Wet and sandy things such as goggles or sun cream go in an airy pocket on the cloth panel of a camping chair. This part is its wall. A solid base below and an elastic band above wrap round the outside of it, 96 mm apart, and each is sewn on over a 10 mm lap. The base gives the outline: 131 mm wide, 53.5 mm deep off the panel, with rounded front corners. The side edges are sewn to the panel, where 140 mm of width is free. The wall must dry quickly, let sand out and keep back anything over 10 mm across, with up to 1 kg inside. It is in the sun all summer. 60,000 are needed a year.

Air and sand need openings, while the seams need whole cloth. So the wall is black 600D polyester cloth, 1 mm thick, with holes punched only in its middle. The cloth is backed, which keeps the cut threads from fraying. They are punched while the piece is flat, before folding and sewing.

The holes are 6 mm, well under the 10 mm that must stay in. There are 215, in 11 staggered rows, 9.2 mm apart along a row and 8.0 mm from row to row. That opens 39 % of the punched field and leaves 3.2 mm of cloth between neighbours.

The wall is 116 mm high: the 96 mm that shows plus 10 mm under the base and 10 mm under the elastic. The outermost holes stop 5 mm short of both, so no stitch meets a hole. Along the 96 mm each side edge turns inward with a 10 mm allowance for the panel seam. The laps have none, which keeps those corners thin.

The wall alone doesn't let all the sand out. With a closed floor, what falls into the solid base stays there, as does water, since that floor lies 32 mm below the lowest holes. So the floor's designer is asked for five 6 mm drain holes, 15 mm apart in a row 43 mm off the panel. The floor's rear edge is sewn to the panel, so its front sags lowest: water runs to the holes, and a shake brings the last sand. The row also passes the zip pocket below, which reaches 36 mm off the panel with its zip's pull. The floor is of the same backed cloth, so the holes need no eyelets. The model below shows only the wall, which stays as it is.

The part in CadQuery (millimetres):

```python
"""Wall of the mesh pocket, lying on its back: the panel is at z = 0, and +y is up on the chair, from the middle of the wall's height."""

from math import asin, atan2, cos, hypot, pi, sin
import cadquery as cq

CLOTH = 1
ALLOWANCE = 10  # of a seam, and the lap under base and elastic
MESH_POCKET = (131, 53, 96, 326, 526)
MESH_HOLE = 6
MESH_PITCH = 9.2
MESH_ROWS = 11
MESH_COLUMNS = 20


def straights(course):
    """Start and end of each straight of a course."""
    for (x0, z0, r0), (x1, z1, r1) in zip(course, course[1:]):
        a = atan2(z1 - z0, x1 - x0) - asin((r1 - r0) / hypot(x1 - x0, z1 - z0))
        yield (x0 + r0 * sin(a), z0 - r0 * cos(a)), (x1 + r1 * sin(a), z1 - r1 * cos(a))


def face_line(sketch, course, shift):
    """Draw the edges that run beside a course, shift to its right."""
    (first, end), *runs = straights([(x, z, r + shift) for x, z, r in course])
    begin = sketch.lineTo if sketch.ctx.pendingEdges else sketch.moveTo
    sketch = begin(*first).lineTo(*end)
    for start, end in runs:
        sketch = sketch.tangentArcPoint(start, relative=False).lineTo(*end)
    return sketch


def folded(course, width, thickness=CLOTH):
    """A strip of cloth along a course: out on its right side, back on its left."""
    back = [(x, z, -r) for x, z, r in course[::-1]]
    outline = face_line(cq.Workplane("XZ"), course, thickness / 2)
    outline = face_line(outline, back, thickness / 2)
    return outline.close().extrude(width / 2, both=True)


def pouch(width, depth, *_):
    """A pocket that bulges up from z = 0, with its seam allowances turned in."""
    r, x = 0.4 * depth, (width - CLOTH) / 2
    half = [(x - r, 0.88 * depth - r, -r), (x - 2, CLOTH / 2 + 2, -2), (x - 2 - ALLOWANCE, CLOTH / 2, 0)]
    return [(-u, v, s) for u, v, s in half[::-1]] + [(0, depth - width, -width)] + half


def pouch_wall(size):
    """A pouch without its seam allowances."""
    course = pouch(*size)
    x, z, r = course[-2]
    return [(r - x, z, 0), *course[2:-2], (x - r, z, 0)]


MESH_HOLES = [((column - (MESH_COLUMNS - 1 - row % 2) / 2) * MESH_PITCH, (row - MESH_ROWS // 2) * MESH_PITCH * sin(pi / 3))
              for row in range(MESH_ROWS) for column in range(MESH_COLUMNS - row % 2)]  # from the middle of the flat


def make_pocket(size):
    """The wall between its laps, with the seam allowances."""
    return folded(pouch(*size), size[2])


line = face_line(cq.Workplane("XZ"), pouch(*MESH_POCKET), 0).wire().val()
length = line.Length()
holes = []
for s, y in MESH_HOLES:
    at, way = line.positionAt(0.5 + s / length), line.tangentAt(0.5 + s / length)
    normal = cq.Vector(-way.z, 0, way.x)
    base = cq.Vector(at.x, y, at.z) - normal * (1.5 * CLOTH)
    holes.append(cq.Solid.makeCylinder(MESH_HOLE / 2, 3 * CLOTH, base, normal))

result = (
    make_pocket(MESH_POCKET)
    .union(folded(pouch_wall(MESH_POCKET), MESH_POCKET[2] + 2 * ALLOWANCE))
    .cut(cq.Compound.makeCompound(holes))
)
```
